- Ends a row of three AA cells in a toy and passes up to about 0.6 A to a soldered wire. The same piece serves one plus end and one minus end.
- Datum: the cell's axis; up is toward the bay's roof.
- Groove in the ABS bay, open from 7.9 mm below the axis up to the roof at 7.15 above: 11.2 mm wide at the mouth, 10.9 at the roof, and 0.9 narrowing to 0.6 mm thick.
- Lips on the cell's side leave 8.6 mm open, and their face is 1.0 mm in front of the contact's. A plus pole, 5.1 mm across, reaches between them; a reversed cell must not connect.
- Minus end: a coil spring of 4.5 mm inner diameter is soldered on, centred on the axis.
- Roof 1.5 mm thick, with a slot 3.8 mm wide for the wire's end; a plate lies 10.95 above the axis.
- Must stay in when cells are changed.
- 120,000 a year.

At 120,000 a year a flat stamping that needs no bend is the cheapest contact. I take 0.4 mm brass, which fits the groove, and plate it with nickel so that it resists corrosion and takes solder.

The blade is 11 mm wide and 13 mm high and is pushed up to the roof. Over its last 2 mm it widens by 0.25 mm a side, and these barbs bite into the groove.

An embossed pip does two jobs. It is 0.6 mm high, so a plus pole between the lips meets it, while the flat end of a reversed cell stops on the lips 0.4 mm short. Its foot of 4.4 mm also centres the spring on the minus end, so one tool makes both pieces.

A tag 3.2 mm wide goes up through the roof's slot and ends 0.2 mm below the plate. Its 1.1 mm eye takes the wire for soldering.

The model, in build123d:

```python
"""End contact."""

import math
from build123d import *

def tan(degrees):
    return math.tan(math.radians(degrees))


DRAFT = 1
BAY_TOP = 26.2
CELL_D = 14.3
CELL_Z = BAY_TOP - CELL_D / 2  # the cells are pushed home against the bay's roof
CONTACT_T = 0.4
CONTACT_W = 11
CONTACT_H = 13
CONTACT_R = 0.2
CONTACT_BARB, CONTACT_BARB_L = 0.25, 2  # they bite into the sides of the grooves
PIP_D, PIP_H = 3.2, 0.6  # it centres a spring, or meets a plus pole behind the groove's lips, which keep a reversed cell off it
TAG_W, TAG_H, TAG_EYE = 3.2, 3.6, 1.1  # solder tag of the end contacts
ON_BASE = (Align.CENTER, Align.CENTER, Align.MIN)
CUT = Mode.SUBTRACT


def post(d, z0, z1, at=((0, 0),), mode=Mode.ADD, draft=DRAFT):
    """A round boss or hole, d across at z0, that narrows by its draft toward z1."""
    high = abs(z1 - z0)
    with Locations(*[Location((x, y, z0), (0 if z1 > z0 else 180, 0, 0)) for x, y in at]):
        if draft:
            Cone(d / 2, d / 2 - high * tan(draft), high, align=ON_BASE, mode=mode)
        else:
            Cylinder(d / 2, high, align=ON_BASE, mode=mode)


def contact_corners(width, tag=False):
    """The cells' axis is at y = 0, and the edge that lies on the bay's roof at +y."""
    top = BAY_TOP - CELL_Z
    side = [(width / 2 + CONTACT_BARB, top - CONTACT_H), (width / 2, top - CONTACT_H + CONTACT_BARB_L), (width / 2, top)]
    side += [(TAG_W / 2, top), (TAG_W / 2, top + TAG_H)] * tag
    return side + [(-x, y) for x, y in side[::-1]]


END_CORNERS = contact_corners(CONTACT_W, tag=True)
END_PIPS = [(0, 0)]
EYE_AT = (0, BAY_TOP - CELL_Z + TAG_H - TAG_W / 2)


def plate(corners, radius, thick, holes=()):
    with BuildPart() as flat:
        with BuildSketch() as outline:
            Polygon(*corners, align=None)
            fillet(outline.vertices(), radius)
        extrude(amount=thick)
        for d, places in holes:
            post(d, 0, thick, places, CUT, 0)
    return flat.part


flat = plate(END_CORNERS, CONTACT_R, CONTACT_T, [(TAG_EYE, [EYE_AT])])
pips = END_PIPS

with BuildPart() as contact:
    add(flat)
    post(PIP_D + 2 * PIP_H, CONTACT_T, CONTACT_T + PIP_H, pips, draft=45)
    post(PIP_D + 2 * PIP_H, 0, PIP_H, pips, CUT, 45)

result = contact.part
```
